A push switch sits too high above a rubber button, and this piece bridges the gap. Zero is the tip of the switch's plunger, which points down.

The plunger is 3 x 2 mm. The switch's body begins 5 mm above its tip, and each push moves the plunger up 2 mm. The rubber button has a pocket, 3.7 x 2.5 mm, whose floor lies 8.2 mm below zero. A fixed guide surrounds the gap from 4.7 mm above zero to 3.4 mm below; its opening is 5.4 x 4.4 mm at the top and slightly wider below.

The button's rubber takes about 2 N to fold, and the switch's own force comes on top. The piece must slide without catching and must not cut the rubber. It goes onto the switch before the board is fitted, and has to stay on while the board is turned over. The space is dry. 200,000 toys a year, one in each.

It is a small strut with a socket, loaded by a few newtons, so injection-moulded ABS is ample.

The socket takes 2.5 mm of the plunger. With the switch pushed in 2 mm, only 3 mm of plunger is left below the body, so 0.5 mm stays free. The socket has to hold the stem while the board is handled. Plain walls, 0.02 mm tight on the plunger, aren't sure to hold: socket and plunger may each be 0.05 mm off, and the fit is then up to 0.08 mm loose. So the socket is 3.1 x 2.1 mm, with a pointed crush rib, 0.12 mm high, down the middle of each of its four walls. Each pair of ribs is 0.14 mm tight on the plunger, and with the same spread still at least 0.04 mm. The ribs stop 0.3 mm short of the mouth, so that the plunger starts straight. Later the button keeps it on.

Round the socket the walls are 0.9 mm thick. The outside is about 4.9 x 3.9 mm and leaves a little over 0.2 mm a side in the guide. Below, the stem narrows to 3.6 x 2.4 mm at its tip, to enter the button's pocket, and ends on the pocket's floor.

A gate stub on a side would catch in the guide, and one on the tip would dig into the rubber. The tip therefore has a dimple, 1.4 mm across and 0.6 mm deep, with a pin gate inside it. Sharp edges could cut the rubber as they enter the pocket and press on its floor. So the tip's outer edges and the dimple's rim are rounded to 0.2 mm, and the upright corners below the socket to 0.4 mm. Only 0.49 mm lies between the rim and the tip's long edges, so 0.3 mm on both wouldn't fit.

CAD program (CadQuery, mm):

```python
"""Switch stem. Lengthens the switch's plunger down to the rubber button, which keeps it on.

Z points up. The plunger's tip, the brief's zero, is at X = 108, Y = 0, Z = 14.
"""

import math
import cadquery as cq

DRAFT = 1.0
BOARD_Z = 26
SWITCH_X = 108
BUTTON_Z = 4.3
SWITCH_BODY = (7, 7, 7)
PLUNGER = (3, 2, 5)
STEM, STEM_Z, STEM_WALL, STEM_SOCKET = (3.6, 2.4), BUTTON_Z + 1.5, 0.95, 2.5
DIMPLE_D, DIMPLE_H = 1.4, 0.6  # in the stem's tip: it keeps the gate's stub off the rubber button
STEM_R, TIP_R = 0.4, 0.2  # upright corners, and the edges of the tip and its dimple: sharp ones could cut the rubber
SOCKET_PLAY = 0.05  # on each side of the plunger; it comes out of STEM_WALL
CRUSH_H, CRUSH_BAR, CRUSH_LEAD = 0.12, 0.5, 0.3  # the crush ribs' height, the square bars they are corners of, and their distance from the mouth


def slope(degrees):
    return math.tan(math.radians(degrees))


def level(z):
    """A workplane at height z, centred on the switch."""
    return cq.Workplane("XY", origin=(SWITCH_X, 0, z))


def rib(x, y, foot, top, draft=0.6):
    """A drafted rib that measures x by y at its free edge top."""
    more = 2 * slope(draft) * abs(top - foot)
    return level(top).rect(x, y).workplane(offset=foot - top).rect(x + more, y + more).loft(ruled=True)


floor = BOARD_Z - SWITCH_BODY[2] - PLUNGER[2]
stem = rib(STEM[0], STEM[1], floor - 1, STEM_Z).edges("<<Z[1]").fillet(STEM_R)
stem = stem.union(rib(PLUNGER[0] + 2 * STEM_WALL, PLUNGER[1] + 2 * STEM_WALL, floor + STEM_SOCKET, floor - 1.5))

socket_x, socket_y = [size + 2 * SOCKET_PLAY for size in PLUNGER[:2]]
stem = stem.cut(level(floor).rect(socket_x, socket_y).extrude(STEM_SOCKET))

# a square bar sunk in the middle of each wall leaves one corner out as the crush rib
sunk = 2 * (CRUSH_BAR / math.sqrt(2) - CRUSH_H)
bar_x, bar_y = (socket_x + sunk) / 2, (socket_y + sunk) / 2
bars = (
    level(floor - 0.1)
    .pushPoints([(-bar_x, 0), (bar_x, 0), (0, -bar_y), (0, bar_y)])
    .polygon(4, CRUSH_BAR * math.sqrt(2))
    .extrude(STEM_SOCKET - CRUSH_LEAD + 0.1)
)
stem = stem.union(bars)

dimple = cq.Solid.makeCone(
    DIMPLE_D / 2 + slope(DRAFT) * DIMPLE_H, DIMPLE_D / 2, DIMPLE_H, cq.Vector(SWITCH_X, 0, STEM_Z), cq.Vector(0, 0, 1)
)
stem = stem.cut(cq.Workplane(obj=dimple))
stem = stem.faces("<Z").edges().fillet(TIP_R)

result = stem
```
